- Job: draws air through the filter of a small floor robot and throws it into a spiral casing.
- Datum: the mounting face of the fan motor; distances run along its shaft, away from the motor.
- Shaft: 2 mm steel, ends at 11, knurled over its last 6. It gives 1.2 mN m at 11,000 rpm, clockwise seen from the motor.
- Casing roof at 3.6, with two screw heads level with it, 6.2 from the axis.
- Casing floor at 14.0, with an inlet hole 26 to 27 across on the axis.
- The casing's side wall comes no nearer the axis than 28.
- Filtered room air; the motor's plain bearings carry the rotor.
- Quantity: 200,000 a year.

With the inlet on one side and the motor on the other, an open wheel is enough: a back plate with vanes facing the inlet. It then draws straight out of a two-part mould. I make it in ABS, 50 across, which leaves 3 mm to the casing's side wall. At 11,000 rpm the rim runs at 29 m/s. The hoop stress is density times speed squared, 1,050 x 29² = 0.9 MPa. The vanes' roots carry more: at the tips the vanes lie at 45 degrees to the radius, and their own mass at 32,000 m/s² bends them with 3 x 1,050 x 32,000 x 0.0076² / 0.0012 x sin 45° = 3.4 MPa. ABS yields at about 40, so strength doesn't set the thickness.

The plate is 1.2 thick and lies 0.8 from the roof and the screw heads. The vanes end 0.8 from the floor. There are nine, swept back for the clockwise turn. They thin from 1.2 at the plate to 0.95 at the free edge, which is their draft.

The hub's blind bore is 1.97 across and 6.6 deep. The shaft is pressed in to its floor, and that sets both gaps without a gauge.

The part in FreeCAD (millimetres):

```python
"""Impeller, on the z axis. The motor's mounting face is at z = 25.6 and its shaft points to -z, so the brief's distances run down from there."""

import FreeCAD as App
import Part
from FreeCAD import Vector
from math import cos, radians, sin

RIB = 1.2
KNURLED_D = 1.97  # a bore pressed on a knurl, whose rolled crests are 2.18 across and bite by 0.2
MOTOR_SHAFT = 11
FAN_MOTOR_Z = 25.6
IMPELLER_R, IMPELLER_Z0, IMPELLER_Z1, VANES = 25, 12.4, 20, 9
UP = Vector(0, 0, 1)


def polar(r, angle, z=0):
    return Vector(r * cos(radians(angle)), r * sin(radians(angle)), z)


def fillet_circle(shape, circle_r, z, radius):
    """Round the circular edge of radius circle_r at height z."""
    edges = [
        e for e in shape.Edges
        if isinstance(e.Curve, Part.Circle)
        and abs(e.Curve.Radius - circle_r) < 1e-4
        and abs(e.Curve.Center.z - z) < 1e-4
    ]
    return shape.makeFillet(radius, edges)


def vane_plan(z, thickness):
    """A vane that is swept back for a clockwise turn."""
    start, middle, end = polar(11, 0, z), polar(18, 26, z), polar(IMPELLER_R - 0.9, 42, z)
    center = Part.Arc(start, middle, end).toShape().Curve.Center
    half = thickness / 2
    # offsets from the spine, away from its centre
    out_start, out_middle, out_end = [(p - center).normalize() * half for p in (start, middle, end)]
    arcs = [
        Part.Arc(start + out_start, middle + out_middle, end + out_end),
        Part.Arc(end + out_end, end + UP.cross(out_end), end - out_end),
        Part.Arc(end - out_end, middle - out_middle, start - out_start),
        Part.Arc(start - out_start, start - UP.cross(out_start), start + out_start),
    ]
    return Part.Wire([arc.toShape() for arc in arcs])


back, floor = IMPELLER_Z1 + RIB, FAN_MOTOR_Z - MOTOR_SHAFT  # the motor's shaft is pressed in to the floor of the bore
vane = Part.makeLoft([vane_plan(IMPELLER_Z0, 0.95), vane_plan(IMPELLER_Z1, RIB)], True, True)

hub = Part.makeCone(2.4, 2.7, IMPELLER_Z1 - (floor - RIB), Vector(0, 0, floor - RIB))
disc = Part.makeCylinder(IMPELLER_R, RIB, Vector(0, 0, IMPELLER_Z1))
impeller = hub.fuse(disc)
impeller = fillet_circle(impeller, 2.4, floor - RIB, 1)
impeller = fillet_circle(impeller, 2.7, IMPELLER_Z1, 1.5)

vanes = [vane.rotated(Vector(0, 0, 0), UP, i * 360 / VANES) for i in range(VANES)]
impeller = impeller.multiFuse(vanes).removeSplitter()

bore = Part.makeCylinder(KNURLED_D / 2, back - floor, Vector(0, 0, floor))
lead_in = Part.makeCone(KNURLED_D / 2, 1.3, 0.4, Vector(0, 0, back - 0.4))
impeller = impeller.cut(bore).cut(lead_in)

result = impeller
Part.show(result)
```
